This cover closes two air cylinders of an indexing table and carries its adjusters. 400 a year. Datum: housing face z 0, outward positive; x right, y up from the cylinders' axes; mm.

- Cylinders Ø15 at x ±21.5. The housing face extends x ±40, y −15.7 to +23.3.
- M4 × 16 screws: (±27, ±10.75). Dowels Ø3, standing out 2.5: (14, 11.6), (−14, −11.6).
- Join these housing ports at 8 bar: (11, −10.7) to (−1.6, 0); (−5.1, −3.6) to the left cylinder; (5.1, −6.6) to the absorber's chamber; (1.9, −5.1) to (−12, 7). Seal: 1 mm rubber sheet.
- Absorber M12 × 1, Ø18 nut flange, acting on the right cylinder's piston.
- Speed needle M4 × 0.5, head Ø6.4 with O-ring, at (−12, 7); silencer disc 6.54 × 3 at (−12, −7).
- Grease entry, M5 screw, leading to (9.5, 6.8).
- Switch 6.5 mm, G1/8, from the left, axis z 7; it sees a 7 mm rod at x −21.5 reaching z 7.5.

The air joins are made here as open channels, 1.5 mm wide and 1.8 mm deep, which a cutter reaches straight from the inner face. The gasket lies in a bed 0.75 mm deep, so 1 mm sheet is squeezed 25% while the metal faces meet. The bed is 0.35 mm wider than the gasket all round, which gives the rubber room to spread.

The cover is milled from 6061 flat bar and anodised black. It is 11.5 mm thick, which leaves 9.2 mm of thread for the absorber. The absorber stands at x 18, not 21.5: there its nut flange clears the screw counterbores, and the rod still meets the piston.

The G1/8 thread around z 7 would break through 11.5 mm, so a 2 mm pad thickens the cover over it. The dowels centre the needle on its seat in the housing. Needle and silencer share a 6.5 mm bore size, and the needle's bore has a lead-in for its O-ring.

The model, in build123d:

```python
"""Front cover."""

from math import radians, tan
from build123d import *

BODY = 80
HALF = BODY / 2
AXIS_Z = 15.7  # the cylinders' axes, above the housing's underside
RACK_X = 21.5
BORE = 15
LEAD_IN, LEAD_ANGLE = 0.25, 30  # of every bore that a seal enters
TARGET_ROOM = (8, 9.5)
PIN_FIT = 0.02  # a dowel is so much tight in one piece, and free in the other
SHIFT = 3
PISTON_SEALS = (9.7, 14.5)
WAIST_Z = sum(PISTON_SEALS) / 2
COVER_T, COVER_H, COVER_END, COVER_CORNER, NOSE_CUT, COVER_CHAMFER = 11.5, 31, 32, 2.7, 8.2, 0.5
PAD_T, PAD_W, PAD_END = 2, 13, -25
COVER_SCREWS = [(i * 27, j * 10.75) for i in (-1, 1) for j in (-1, 1)]
COVER_SINK = (8, 4)
M4_CLEAR = 4.5
COVER_PINS = [(14, 11.6), (-14, -11.6)]
COVER_PIN = 3
COVER_PIN_HOLE = [(COVER_PIN + PIN_FIT, 3), (2.8, 3.6)]
SENSOR_Z = 7
G18 = 9.73
SENSOR_PORT = [(G18, 8.5), (8.8, 10.5), (7, HALF - RACK_X)]  # ISO 1179 G1/8, for a 6.5 mm switch
ABSORBER_X, ABSORBER_D, SPOT_FACE = 18, 12, (19, 0.3)  # M12x1
ABSORBER_ROOM = (13, 2)
GREASE, GREASE_D, GREASE_TAP = (0.5, 9), 3, [(5, 6.3), (4.2, 7.8)]  # a set screw closes the grease way
GREASE_WAY = (9.5, 6.8)
VALVE_X, VALVE_Y, VALVE_D, VALVE_TOP = -12, 7, 6.5, 8.5
THROTTLE, EXHAUST = (VALVE_X, VALVE_Y), (VALVE_X, -VALVE_Y)
VALVE_FLOOR = 4
VALVE_ROOM = (5, 4)
SILENCER_T = 3
SILENCER_WAY = (5, 7)
NEEDLE_THREAD = 4
CROSS_Z = 5
DUCT = 2
FEED_A = (11, CROSS_Z - AXIS_Z)
UNCOVER = 2.4  # with the seal heights above, it places the housing ports that feed the two cylinders
DRIVE_PORT, RETURN_PORT = (-5.1, PISTON_SEALS[1] - UNCOVER - AXIS_Z), (5.1, PISTON_SEALS[0] - SHIFT + UNCOVER - AXIS_Z)
UNLOCK, VENT = (-1.6, 0), (1.9, WAIST_Z - SHIFT / 2 - AXIS_Z)  # housing ports: where the feed from FEED_A ends, and the exhaust
CHANNEL_W = 1.5
CHANNEL_H = 1.8
GASKET_SLOT = 2
GASKET_LAND = 1.65
GASKET_ROOM = 0.35
GASKET_BED = 0.75
CHANNELS = [[FEED_A, (UNLOCK[0], -10), UNLOCK], [DRIVE_PORT, (-RACK_X, 0)], [RETURN_PORT, (ABSORBER_X, 0)], [VENT, (VENT[0], 3.5), THROTTLE]]
CHAMBERS = [((-RACK_X, 0), BORE), ((RACK_X, 0), BORE), ((ABSORBER_X, 0), ABSORBER_ROOM[0]), (THROTTLE, VALVE_ROOM[0])]
BOTTOM = Plane((0, 0, 0), x_dir=(1, 0, 0), z_dir=(0, 0, -1))
SENSOR = Plane((-HALF, 0, SENSOR_Z), x_dir=(0, -1, 0), z_dir=(-1, 0, 0))  # on a cover
RACKS, CENTRE = [(-RACK_X, 0), (RACK_X, 0)], [(0, 0)]
BELOW = (Align.CENTER, Align.CENTER, Align.MAX)


def level(z):
    return Plane.XY.offset(z)


def holes(face, places, *steps, mouth=0, angle=45):
    """Stepped holes into a face, with a chamfer at the mouth."""
    with Locations(face), Locations(*places):
        for d, depth in steps:
            Cylinder(d / 2, depth, align=BELOW, mode=Mode.SUBTRACT)
        if mouth:
            Cone(steps[0][0] / 2, steps[0][0] / 2 + mouth, mouth / tan(radians(angle)), align=BELOW, mode=Mode.SUBTRACT)


def slots(paths, width):
    with BuildSketch(mode=Mode.PRIVATE) as sketch:
        for path in paths:
            for a, b in zip(path, path[1:]):
                SlotCenterPoint((Vector(a) + Vector(b)) / 2, b, width)
    return sketch.sketch


def air_spaces(margin):
    """The chambers and channels that the gasket surrounds, widened all round."""
    with BuildSketch(mode=Mode.PRIVATE) as sketch:
        add(slots(CHANNELS, GASKET_SLOT + 2 * margin))
        for place, d in CHAMBERS:
            with Locations(place):
                Circle(d / 2 + margin)
    return sketch.sketch


def cover_outline():
    top = [(-HALF, COVER_H / 2 - NOSE_CUT), (NOSE_CUT - HALF, COVER_H / 2),
           (COVER_END - COVER_CORNER, COVER_H / 2), (COVER_END, COVER_H / 2 - COVER_CORNER)]
    return [(x, -y) for x, y in top] + top[::-1]


def cover_blank():
    """The cover's body: a plate with a tapered nose, a raised pad over the sensor port, and four screws."""
    with BuildPart() as cover:
        with BuildSketch():
            Polygon(*cover_outline(), align=None)
        extrude(amount=COVER_T)
        chamfer(cover.edges().group_by(Axis.Z)[-1].filter_by(lambda e: e.center().X > 1 - HALF), COVER_CHAMFER)
        with BuildSketch(level(COVER_T)), Locations((-HALF, 0)):
            Rectangle(2 * (HALF + PAD_END), PAD_W)
        extrude(amount=PAD_T, taper=45)
        split(bisect_by=Plane.YZ.offset(-HALF))
        holes(level(COVER_T), COVER_SCREWS, COVER_SINK, (M4_CLEAR, COVER_T))
        holes(SENSOR, CENTRE, *SENSOR_PORT)
        holes(BOTTOM, RACKS[:1], TARGET_ROOM)
    return cover.part


with BuildPart() as cover:
    add(cover_blank())
    outside = level(COVER_T)
    holes(outside, [(ABSORBER_X, 0)], SPOT_FACE, (ABSORBER_D, COVER_T))
    holes(BOTTOM, [(ABSORBER_X, 0)], ABSORBER_ROOM)
    holes(BOTTOM, [(x, -y) for x, y in COVER_PINS], *COVER_PIN_HOLE)
    holes(outside, [THROTTLE], (VALVE_D, COVER_T - VALVE_FLOOR), (NEEDLE_THREAD, COVER_T), mouth=LEAD_IN, angle=LEAD_ANGLE)
    holes(outside, [EXHAUST], (VALVE_D, COVER_T - VALVE_TOP + SILENCER_T), SILENCER_WAY, (DUCT, COVER_T), mouth=LEAD_IN, angle=LEAD_ANGLE)
    holes(outside, [GREASE], *GREASE_TAP, (GREASE_D, COVER_T))
    extrude(air_spaces(GASKET_LAND + GASKET_ROOM), GASKET_BED, mode=Mode.SUBTRACT)
    extrude(slots([*CHANNELS, [GREASE, GREASE_WAY]], CHANNEL_W), CHANNEL_H, mode=Mode.SUBTRACT)

result = cover.part
```
